- Job: end the swivel of a welding robot mechanically if its control fails, and spare the castings.
- Datum: swivel axis and floor.
- It stands upright in a ductile iron boss on the fixed base, 130 mm from the axis. The boss is 56 mm across, from 64 to 112 mm above the floor. Its hole is reamed to 20 mm and stops the pin's foot at 74 mm; an 11 mm hole runs on down through the boss, for driving the pin out.
- A lug on the turning part meets it from either side. The lug is 22 mm wide and reaches down to 158 mm. Its cast flanks lean in by 1° toward its lower end. The turret's underside is at 184 mm.
- The lug starts opposite the pin and must swing freely through ±170°.
- Loads: 900 N m of drive torque without lasting bend; once, an overrun of about 560 J, after which the part may be scrap.
- 400 a year.

Drive torque puts 900 / 0.128 = 7.0 kN on the pin. The lug's leaning flank bears near the pin's top, 66 mm above the boss. At 20 mm diameter the bending stress is 464 N m / 785 mm³ = 591 MPa. Quenched and tempered 42CrMo4 yields at about 750 MPa in this size, so the pin springs back. A 16 mm pin would see about 1150 MPa and stay bent. Above 23 mm the lug would touch before 170°.

In an overrun the pin has to bend and not snap, so it isn't hardened further.

It is sawn from bright bar, faced, and ground to 20.03 mm for a press fit. Its 105 mm length puts 38 mm in the boss and gives 21 mm of overlap with the lug, with 5 mm free under the turret. Chamfers of 1 mm start it in its hole.

CAD program (build123d, mm):

```python
"""Stop pin. Of quenched and tempered bar, not hardened further, so that it bends and doesn't break.

Its foot is at z = 0, which is 74 mm above the floor; z runs up the pin's own axis, 130 mm from the swivel axis."""

import math
from build123d import *

LEAD_IN = 0.5
PRESS = 0.03
POINT = math.tan(math.radians(20)) / 2          # height of a 140 degree drill point, in diameters
JIG_POINT = math.tan(math.radians(31)) / 2      # and of the drill press's 118 degree point
PITCH = {3: 0.5, 4: 0.7, 5: 0.8, 6: 1, 8: 1.25, 10: 1.5, 12: 1.75, 16: 2}
STOP_PIN_D = 20
STOP_PIN_Z = (74, 179)


def closed(arcs):
    """A face from arcs (start, middle, end) and single points, joined by straight lines."""
    edges = []
    for arc, following in zip(arcs, arcs[1:] + arcs[:1]):
        if len(arc) == 3:
            edges.append(Edge.make_three_point_arc(*arc))
        if (arc[-1] - following[0]).length > 1e-6:
            edges.append(Edge.make_line(arc[-1], following[0]))
    face = Face(Wire(edges))
    return face if face.normal_at().Z > 0 else closed([arc[::-1] for arc in arcs[::-1]])


def contour(corners, grow=0):
    """An outline through corners (u, v) or (u, v, radius). Listed anticlockwise, it can grow outward."""
    points, arcs = [Vector(c[0], c[1]) for c in corners], []
    for k, corner in enumerate(corners):
        a, b = (points[k] - points[k - 1]).normalized(), (points[(k + 1) % len(points)] - points[k]).normalized()
        turn = math.atan2(a.cross(b).Z, a.dot(b))
        p = points[k] + Vector((a + b).Y, -(a + b).X) * (grow / (1 + a.dot(b)))
        if len(corner) < 3:
            arcs.append((p,))
            continue
        r = max(corner[2] + math.copysign(1, turn) * grow, min(corner[2], 3))
        run = r * math.tan(abs(turn) / 2)
        arcs.append((p - a * run, p + (b - a).normalized() * (math.hypot(r, run) - r), p + b * run))
    return closed(arcs)


def disc(d, at=(0, 0)):
    return Face(Wire.make_circle(d / 2, Plane((*at, 0))))


def broken(profile, edge=LEAD_IN):
    """A turned profile of (diameter, level) with its square outside corners chamfered."""
    points = [Vector(d / 2, z) for d, z in profile]
    sense = math.copysign(1, sum(a.cross(b).Z for a, b in zip(points, points[1:] + points[:1])))
    out = []
    for k, p in enumerate(points):
        a, b = p - points[k - 1], points[(k + 1) % len(points)] - p
        square = sense * a.normalized().cross(b.normalized()).Z > 0.99 and p.X > 2.5 and min(a.length, b.length) > 2.4 * edge
        out += [p - a.normalized() * edge, p + b.normalized() * edge] if square else [p]
    return [(2 * p.X, p.Y) for p in out]


ACROSS = {"X": Plane.YZ, "Y": Plane.XZ, "Z": Plane.XY}


def point(axis, level, at=(0, 0)):
    return Vector({"X": (level, *at), "Y": (at[0], level, at[1]), "Z": (*at, level)}[axis])


def prism(sketch, axis, start, end, draft=0, edge=0):
    """The sketch extruded from start to end, leaning in by draft, its far edge rounded."""
    rise = Vector(0, 0, abs(end - start))
    solid = Solid.extrude_taper(sketch, rise, draft) if draft else Solid.extrude(sketch, rise)
    if edge:
        solid = solid.fillet(edge, solid.faces().sort_by(Axis.Z)[-1].edges())
    if point(axis, end - start).dot(ACROSS[axis].z_dir) < 0:
        solid = solid.mirror(Plane.XY)
    return Pos(point(axis, start)) * ACROSS[axis].location * solid


def spin(profile, axis="Z", at=(0, 0), mode=Mode.ADD):
    """Revolves corners (diameter, level) or (diameter, level, radius)."""
    along, out = point(axis, 1), ACROSS[axis].x_dir
    section = Plane(point(axis, 0, at), out, out.cross(along)) * contour([(c[0] / 2, *c[1:]) for c in profile])
    revolve(section, Axis(point(axis, 0, at), along), mode=mode)


def tube(bore, outer, start, end):
    return [(bore, start), (outer, start), (outer, end), (bore, end)]


def drilled_to(cut):
    return cut.end + math.copysign(3 * PITCH[cut.size], cut.end - cut.top) if cut.kind == "tap" else cut.end


def core_size(d):
    return round(d - PITCH[d] + 0.01, 1)


def ream_drill(d):
    return round(d - (0.5 if d > 13 else 0.2), 1)


def removed(cut):
    """What one machined feature takes away at each of its places."""
    if isinstance(cut.size, Face):
        shape = prism(cut.size, cut.axis, cut.top, cut.end)
    elif cut.kind == "back face":
        shape = prism(disc(2 * cut.size).make_holes([disc(cut.size).outer_wire()]), cut.axis, cut.top, cut.end)
    else:
        inward, d = math.copysign(1, cut.end - cut.top), cut.size
        profile = [(d, cut.top), (d, cut.end), (0, cut.end)]
        if cut.kind in ("bore", "lead-in"):
            profile[:1] = [(d + 2 * LEAD_IN, cut.top), (d, cut.top + inward * LEAD_IN)]
        if cut.kind == "tap":
            profile[2:] = [(core_size(d), cut.end), (core_size(d), drilled_to(cut)), (0, drilled_to(cut))]
        if cut.kind == "ream" and d > 13:      # under smaller reamers the drill's point is left off
            profile[2:] = [(ream_drill(d), cut.end), *cone(ream_drill(d), 0, cut.end + inward, inward)]
        if cut.kind in ("drill", "tap", "mark"):
            profile[-1] = (0, drilled_to(cut) + inward * profile[-2][0] * (JIG_POINT if cut.kind == "mark" else POINT))
        with BuildPart(mode=Mode.PRIVATE) as hole:
            spin([(0, cut.top), *profile], cut.axis)
        shape = hole.solid()
    return [cut.on * Pos(point(cut.axis, 0, at)) * shape for at in cut.places]


def machine(cuts):
    if cuts:
        add([shape for cut in cuts.values() for shape in removed(cut)], mode=Mode.SUBTRACT)


def cone(wide, narrow, level, way):
    """The step that a drill's point leaves, running on along way."""
    return [(wide, level), (narrow, level + way * (wide - narrow) * POINT)]


STOP_PIN = broken(tube(0, STOP_PIN_D + PRESS, 0, STOP_PIN_Z[1] - STOP_PIN_Z[0]), 1)
profile = STOP_PIN
cuts = None

with BuildPart() as piece:
    spin(profile)
    machine(cuts)

result = piece.part
```
